- Upright that links an exoskeleton's foot to a sprung ankle. 60 are needed yearly.
- Datum: ankle pin axis, with x down toward the foot, y backward and z outward.
- It turns on two flanged bushes, 18 mm outside and 12 long, pressed in from z 13.1 and 41.1.
- Spring plungers with 12 mm noses press down on it at y ±22, z 37; their noses rest at x 0.
- It must stop at 15° each way against a flat face at x −6.2, which reaches to y ±34.
- The foot's bracket has a groove 36.06 wide whose floor is at z 27.1, from x 22 to 60. The top of the foot plate, on which the upright stands, is at x 60. Two M8 threads lie at x 31 and 50.
- Loads: 1,226 N upward, 115 mm inboard of the bushes' middle; 110 Nm about the pin.

The springs need shoulders, the stops need faces and the bracket needs a post, all in one piece. The hub is 26 mm across and 28 long for the bushes. From it the shoulders reach 33.5 mm each way. They are level where the plungers press, then roll over a 15 mm radius into a 15° slant. At full swing this slant lies flat on the stop face, so the stop isn't hit by an edge.

Only the outer 14 mm of thickness runs on down as the post, 36 mm wide to fit the groove. Its middle lies 122 mm outboard of the load: 150 Nm. At the upper 9 mm screw hole this gives 170 MPa, and 110 Nm about the pin adds 37. 7075 carries that as a static load; its life under walking loads is to be tested.

It is milled from plate, and the 18 mm seat is reamed so that both bushes line up.

CAD program (CadQuery, mm):

```python
"""Ankle rocker. Stands on the foot plate and turns on the pin. A plunger bears on each shoulder, which rolls over into a slant that lies flat on the stop face at full swing."""

import math
import cadquery as cq

ANKLE_SWING = 15
SOLE_DROP = 75
CLEAR = {3: 3.4, 4: 4.5, 5: 5.5, 6: 6.6, 8: 9}
BUSH_D = 18
HUB_D = 26
HUB_Z = 13.1
ROCKER_Z = 27.1
ROCKER_T = 14
ROCKER_TOP = ROCKER_Z + ROCKER_T
STOP_X = -6.2
SHOULDER_ROUND = 15
ROCKER_REACH = 33.5
POST_W = 36
SOLE_T = 3
FOOT_PLATE_T = 12
FOOT_TOP = SOLE_T + FOOT_PLATE_T
POST_SCREWS = (25, 44)


def layer(half, z0, z1, inside):
    """A mirrored half outline with the hub, between two heights, its inside corners rounded."""
    plane = cq.Workplane("XY", origin=(0, 0, z0))
    return (
        plane.polyline(half + [(x, -y) for x, y in half[::-1]])
        .close()
        .extrude(z1 - z0)
        .edges("|Z and <X")
        .fillet(SHOULDER_ROUND)
        .union(plane.circle(HUB_D / 2).extrude(z1 - z0))
        .edges("|Z")
        .filter(lambda e: (round(e.Center().x, 3), round(abs(e.Center().y), 3)) in inside)
        .fillet(3.2)
    )


def post_holes():
    return [(SOLE_DROP - z, 0) for z in POST_SCREWS]


foot = SOLE_DROP - FOOT_TOP
land = -STOP_X / math.sin(math.radians(ANKLE_SWING))
shoulder = [(0, land), ((ROCKER_REACH - land) * math.tan(math.radians(ANKLE_SWING)), ROCKER_REACH), (9, ROCKER_REACH), (16, POST_W / 2)]
hub_corner = (0, HUB_D / 2)

rocker = layer(shoulder, HUB_Z, ROCKER_Z, [hub_corner]).union(
    layer(shoulder + [(foot, POST_W / 2)], ROCKER_Z, ROCKER_TOP, [hub_corner, shoulder[-1]])
)

result = (
    rocker.faces(">Z")
    .workplane(origin=(0, 0, 0))
    .hole(BUSH_D)
    .pushPoints(post_holes())
    .hole(CLEAR[8])
)
```
